- Job: the hand of a robot arm that a person guides. It joins the wrist's roll disc, a servo and a handle.
- Datum: centre of the disc's front face; x forward on the roll axis, y left, z up.
- Disc: Ø19.95, four M3 threads on Ø14 at 45°; a screw head Ø4.5 x 1.3 stands at its centre.
- Servo: 24.7 wide, 32 over its screw faces. Shaft along y at x 23.4, z 20.2; tail down to z -14.9. Screw holes for 2 mm tapping screws lie 29 (left) and 32.75 (right) below the shaft, 20.5 apart. Raised pads make it 35 over all: the left one is 14 wide, from 11 to 34 below the shaft, the right one 18 wide, from 20.5 to 30.2. Its flat lead, three wires of Ø1.4, comes from behind along the right side.
- Trigger: turns on the shaft's left end and reaches past the servo's front. At rest its lower edge falls from z 10.2 at x 19.9 to z 4.2 at x 38.9; from there it swings up.
- Handle: hangs in front, below z -15, and must come off. The hand pushes it back with 50 N at x 74.5, z -52.
- Roll ends at -157° and 163° on a fixed lug at radius 18.5 to 23, 24° to 40° from left toward top, reaching x 4.5. The wrist's front behind it is at x 1.3.
- 5,000 a year, indoors; no moulds, and customers make their own spares.

With no moulds and home-made spares, this is a PLA filament print. It stands upright, so the servo's pocket is open at the top and the servo drops in tail first. The tongue's flat underside, 6 mm deep and 4.6 mm above the bed, needs support, and so do the lug on the back and the two hooks that hold the lead on the right side: they jut 3.9 mm, and the upper one's lip starts in mid-air.

- The pocket has 0.1 mm of play a side. It closes round the lowest 9 mm of the servo; above that only the back plate and left cheek stand, which leaves the front free.
- A Ø23 boss takes the disc in a recess 1 mm deep and so centres the hand. Four M3 x 6 screws go in from inside the pocket through a 3.6 mm floor. A notch in the front rim lets the driver reach the lower two.
- The handle hangs on a dovetail tongue, 6 mm deep, whose flanks widen upward by 6° each. A handle drawn up from below wedges tight, and a screw down through the tongue holds it.
- A lug on the back meets the fixed one at both ends of the roll.
- A Ø10 hole in the floor lets a rod push the servo out.

CAD program (FreeCAD, mm):

```python
"""Leader holder."""

import math
import FreeCAD as App
import Part
from FreeCAD import Vector

AXIS_5 = (61.1, 0, 0)  # in the wrist
AXIS_6 = (23.4, 0, 20.2)  # in the hand
TRAVEL = ((-110, 110), (-10, 195), (-180, 14), (-99, 95), (-157, 163))
SERVO_NOSE, SERVO_TAIL, SERVO_HALF = 10.11, 35.11, 12.36
SERVO_STEP = 16
SERVO_CROWN = 17.5
FRONT_CROWN, BACK_CROWN = (11, 34, 7), (20.5, 30.2, 9)  # from x, to x, half width
FRONT_LUG = 29
BACK_LUG = 32.75
LUG_Y = 10.25
HORN_D = 19.95
CENTRE_HEAD_D, CENTRE_HEAD_H = 4.5, 1.3  # the head of the screw at the disc's centre
HORN_PCD = 14
HORN_HOLES = [(HORN_PCD / 2 * math.cos(math.radians(a)), HORN_PCD / 2 * math.sin(math.radians(a))) for a in (45, 135, 225, 315)]
FIT = 0.1  # each side of a servo in its pocket
SLIDE = 0.15  # each side of a sleeve or dovetail
LEAD_IN = 0.6
M3_CLEAR, M3_BORE, M3_FLOOR = 3.2, 6.1, 3.6  # the floors under the screws' heads
HEAD_SLOT, HEAD_DEEP = CENTRE_HEAD_D + 0.4, CENTRE_HEAD_H + 0.3
TAP_CLEAR = 2.2
TAP_BORE = 4.2
TAP_FLOOR = 1.9
CLIP_HALF = 6.3
CLIP_H = 3.9
CLIP_WAY, CLIP_WAY_H, CLIP_GAP, CLIP_EDGE = 3.6, 2.3, 1, 0.5
WRIST_FRONT = 62.4
STOP_RADII, STOP_GAP, WRIST_STOP = (18.5, 23), 0.5, (24, 40)
HAND_STOP = (WRIST_STOP[1] - TRAVEL[4][0], WRIST_STOP[0] + 360 - TRAVEL[4][1])
PALM_BACK, PALM_FRONT, PALM_HALF, PALM_TOP, PALM_BOTTOM, PALM_CORNER = 5, 37.8, 24, 29.5, -35, 11
HOLDER_SECTION = ((PALM_HALF, -13), (11, PALM_BOTTOM))
PALM_RIM, PALM_NOTCH, PALM_CHEEK = -6, 8.2, ((11, 13.5), (PALM_FRONT, 1))
PALM_EDGE, PALM_BOSS_D, PILOT_DEEP, PALM_CLIP_Z = 2.8, 23, 1, 3
PALM_BOSS_EDGE = 0.5  # the boss's rim is bevelled, and turns clear of the servo that drives the disc
PALM_PLATE = AXIS_6[0] - SERVO_HALF - FIT
PALM_BEVEL, CHEEK_EDGE, GUSSET_HALF = ((28.5, PALM_HALF), (PALM_FRONT, 20.5)), 1.5, 4
PUSH_HOLE_D = 10
TONGUE_TOP, TONGUE_BOTTOM, TONGUE_OUT, TONGUE_NECK, TONGUE_WIDE = -PALM_NOTCH, -30.4, 6, 6, 11  # the grip's dovetail at its lower end
TONGUE_TAPER = 6
GRIP_SCREW_X, TONGUE_FLOOR = PALM_FRONT + 2.8, 4
ALONG_X = Vector(1, 0, 0)


def block(x0, x1, y0, y1, z0, z1):
    return Part.makeBox(x1 - x0, y1 - y0, z1 - z0, Vector(x0, y0, z0))


def both_sides(half):
    """A whole outline from the points of its left half."""
    return [*half, *((x, -y) for x, y in reversed(half))]


def outline(points):
    """A closed polygon."""
    return Part.makePolygon([*points, points[0]])


def prism(points, way):
    return Part.Face(outline(points)).extrude(way)


def edges_at(shape, x):
    return [e for e in shape.Edges if abs(e.CenterOfMass.x - x) < 0.001]


def teardrop(d, base, way, up, length):
    """A lying hole, with its point toward the top of the print."""
    r = d / 2
    side = way.cross(up) * (r * math.sqrt(0.5))
    rise = up * (r * math.sqrt(0.5))
    left, right, tip = base - side + rise, base + side + rise, base + rise * 2
    edges = [
        Part.Arc(left, base - up * r, right).toShape(),
        Part.LineSegment(right, tip).toShape(),
        Part.LineSegment(tip, left).toShape(),
    ]
    return Part.Face(Part.Wire(edges)).extrude(way * length)


def seat(origin, x, z):
    x, z = Vector(*x), Vector(*z)
    return App.Placement(Vector(*origin), App.Rotation(x, z.cross(x), z, "ZXY"))


SERVO_SEAT = seat(AXIS_6, (0, 0, -1), (0, 1, 0))


def servo_room(mouth):
    """The pocket for a servo that goes in tail first, with a lead-in where its mouth lies."""
    half, thick = SERVO_HALF + FIT, SERVO_STEP + FIT
    room = block(-SERVO_NOSE - 5, SERVO_TAIL + FIT, -half, half, -thick, thick)
    front = block(0, FRONT_CROWN[1] + 0.3, -FRONT_CROWN[2] - 0.3, FRONT_CROWN[2] + 0.3, 0, SERVO_CROWN + 0.3)
    back = block(0, BACK_CROWN[1] + 0.2, -BACK_CROWN[2] - 0.2, BACK_CROWN[2] + 0.2, -SERVO_CROWN - 0.2, 0)
    sections = []
    for x, more in ((mouth - LEAD_IN, 2 * LEAD_IN), (mouth + LEAD_IN, 0)):
        y, z = half + more, thick + more
        sections.append(outline([Vector(x, -y, -z), Vector(x, y, -z), Vector(x, y, z), Vector(x, -y, z)]))
    room = room.fuse(front).fuse(back).fuse(Part.makeLoft(sections, True))
    return room.transformed(SERVO_SEAT.toMatrix())


def lug_bores(reach):
    """Holes and counterbores for the tapping screws that go into a servo's case."""
    bores = []
    for way, x in ((1, FRONT_LUG), (-1, BACK_LUG)):
        out = Vector(0, 0, way)
        for y in (-LUG_Y, LUG_Y):
            face = Vector(x, y, way * SERVO_STEP)
            bores.append(Part.makeCylinder(TAP_CLEAR / 2, TAP_FLOOR + FIT, face, out))
            bores.append(teardrop(TAP_BORE, face + out * (TAP_FLOOR + FIT), out, Vector(-1, 0, 0), reach - SERVO_STEP))
    return bores[0].multiFuse(bores[1:]).transformed(SERVO_SEAT.toMatrix())


def clip(length, root):
    """Two hooks with blunt ends that hold a flat lead against a face at z = 0; the lead runs along x."""
    points = [(CLIP_WAY, -root), (CLIP_HALF, -root), (CLIP_HALF, CLIP_H), (CLIP_GAP, CLIP_H), (CLIP_GAP, CLIP_WAY_H), (CLIP_WAY, CLIP_WAY_H)]
    hook = prism([Vector(-length / 2, y, z) for y, z in points], ALONG_X * length)
    corner = Vector(0, CLIP_HALF, CLIP_H)
    hook = hook.makeFillet(1.5, [e for e in hook.Edges if e.CenterOfMass.distanceToPoint(corner) < 0.001])
    ends = edges_at(hook, -length / 2) + edges_at(hook, length / 2)
    hook = hook.makeChamfer(CLIP_EDGE, [e for e in ends if e.CenterOfMass.z > -root + 0.01])
    return [hook, hook.mirror(Vector(0, 0, 0), Vector(0, 1, 0))]


def roll_lug(x0, x1, angles):
    """A lug of the roll's stop, about the x axis; its flanks are radial, so that two lugs meet face to face."""
    inner, outer = STOP_RADII
    face = Part.Face(outline([Vector(x0, inner, 0), Vector(x1, inner, 0), Vector(x1, outer, 0), Vector(x0, outer, 0)]))
    lug = face.revolve(Vector(0, 0, 0), ALONG_X, angles[1] - angles[0])
    return lug.rotated(Vector(0, 0, 0), ALONG_X, angles[0])


PALM_CLIP_L = PALM_PLATE - PALM_BACK
PALM_CLIP_SEAT = seat((PALM_BACK + PALM_CLIP_L / 2, -PALM_HALF, PALM_CLIP_Z), (1, 0, 0), (0, -1, 0))


def palm_blank(lower, x0, x1):
    """The hand's section, with round corners, from x0 to x1."""
    section = [(PALM_HALF, PALM_TOP), *lower]
    section += [(-y, z) for y, z in reversed(section)]
    blank = prism([Vector(x0, y, z) for y, z in section], ALONG_X * (x1 - x0))
    for z, radius in ((PALM_TOP, PALM_CORNER), (lower[0][1], 6), (PALM_BOTTOM, 3.5)):
        blank = blank.makeFillet(radius, [e for e in edges_at(blank, (x0 + x1) / 2) if abs(e.CenterOfMass.z - z) < 0.001])
    return blank


def palm(lower):
    """The hand without its tongue: a back plate on the roll's disc, and an open-topped pocket for the servo."""
    plate = PALM_PLATE
    hand = palm_blank(lower, PALM_BACK, PALM_FRONT)
    hand = hand.makeFillet(PALM_EDGE, edges_at(hand, PALM_BACK))
    hand = hand.makeChamfer(1.5, edges_at(hand, PALM_FRONT))

    # Above the rim stand only the back plate, with its round edge, and the left cheek, with a bevel along its top.
    sections = []
    for x, z in ((PALM_BACK, PALM_CHEEK[0][1]), *PALM_CHEEK):
        points = [(SERVO_STEP, PALM_RIM), (PALM_HALF + 1, PALM_RIM), (PALM_HALF + 1, z - CHEEK_EDGE - 1), (PALM_HALF - CHEEK_EDGE, z), (SERVO_STEP, z)]
        sections.append(outline([Vector(x, a, b) for a, b in points]))
    cheek = Part.makeLoft(sections, True, True)
    back = palm_blank(lower, 0, plate)
    back = back.makeFillet(PALM_EDGE, edges_at(back, plate))
    hand = hand.cut(block(plate - PALM_EDGE, 50, -30, 30, PALM_RIM, 40).cut(cheek).cut(back))

    # Both sides are bevelled toward the front.
    for way in (1, -1):
        points = [Vector(x, way * y, -40) for x, y in (*PALM_BEVEL, (PALM_FRONT, PALM_HALF))]
        hand = hand.cut(prism(points, Vector(0, 0, 80)))
    hand = hand.cut(block(plate, 50, -PALM_NOTCH, PALM_NOTCH, -PALM_NOTCH, 0))  # the driver's way to the roll screws
    hand = hand.cut(servo_room(-SERVO_NOSE).common(block(plate, 50, -30, 30, -40, PALM_CHEEK[0][1])))
    hand = hand.cut(servo_room(AXIS_6[2] - PALM_RIM).common(block(plate, 50, -30, SERVO_STEP, -40, PALM_RIM)))
    hand = hand.cut(lug_bores(30))
    # a rod through this hole pushes the servo out
    hand = hand.cut(Part.makeCylinder(PUSH_HOLE_D / 2, -PALM_BOTTOM, Vector(AXIS_6[0], 0, PALM_BOTTOM)))

    # A boss on a gusset centres the hand on its horn; a lug beside it ends the roll.
    lug = roll_lug(WRIST_FRONT - AXIS_5[0] + STOP_GAP, PALM_BACK + PALM_EDGE, HAND_STOP)
    points = [(0, 1 - PALM_BOSS_D / 2), (PALM_BACK, 1 - PALM_BOSS_D / 2), (PALM_BACK, -PALM_BOSS_D / 2 - PALM_BACK), (0, -PALM_BOSS_D / 2)]
    gusset = prism([Vector(x, -GUSSET_HALF, z) for x, z in points], Vector(0, 2 * GUSSET_HALF, 0))
    end = Vector(-PILOT_DEEP, 0, 0)
    boss = Part.makeCylinder(PALM_BOSS_D / 2, PALM_BACK + PILOT_DEEP, end, ALONG_X)
    boss = boss.cut(Part.makeCylinder(HORN_D / 2 + SLIDE, PILOT_DEEP, end, ALONG_X))
    boss = boss.cut(Part.makeCylinder(HEAD_SLOT / 2, PILOT_DEEP + HEAD_DEEP, end, ALONG_X))
    for radius, size in ((HORN_D / 2 + SLIDE, 0.4), (PALM_BOSS_D / 2, PALM_BOSS_EDGE)):
        boss = boss.makeChamfer(size, [e for e in edges_at(boss, -PILOT_DEEP) if abs(e.Curve.Radius - radius) < 0.001])
    hand = hand.fuse(lug).fuse(gusset).fuse(boss).removeSplitter()
    for y, z in HORN_HOLES:
        hand = hand.cut(Part.makeCylinder(M3_CLEAR / 2, M3_FLOOR, Vector(0, y, z), ALONG_X))
        hand = hand.cut(teardrop(M3_BORE, Vector(M3_FLOOR, y, z), ALONG_X, Vector(0, 0, 1), plate))
    for hook in clip(PALM_CLIP_L, PALM_EDGE + 1):
        hand = hand.fuse(hook.transformed(PALM_CLIP_SEAT.toMatrix()))
    return hand.removeSplitter()


def tongue(bottom):
    """The dovetail on the leader holder's front, which widens upward."""
    sections = []
    for z in (bottom, TONGUE_TOP):
        neck = TONGUE_NECK / 2 + (z - TONGUE_BOTTOM) * math.tan(math.radians(TONGUE_TAPER))
        flare = (TONGUE_WIDE - TONGUE_NECK) / 2
        points = both_sides([(PALM_FRONT - 1.5, neck), (PALM_FRONT, neck), (PALM_FRONT + TONGUE_OUT, neck + flare)])
        sections.append(outline([Vector(x, y, z) for x, y in points]))
    return Part.makeLoft(sections, True)


GRIP_SCREW_Z = TONGUE_BOTTOM + TONGUE_FLOOR

holder = palm(HOLDER_SECTION).fuse(tongue(TONGUE_BOTTOM)).removeSplitter()
# the grip's screw goes down through the tongue
holder = holder.cut(Part.makeCylinder(TAP_CLEAR / 2, TONGUE_TOP - TONGUE_BOTTOM, Vector(GRIP_SCREW_X, 0, TONGUE_BOTTOM)))
holder = holder.cut(Part.makeCylinder(TAP_BORE / 2, TONGUE_TOP - GRIP_SCREW_Z, Vector(GRIP_SCREW_X, 0, GRIP_SCREW_Z)))

result = holder
Part.show(result)
```
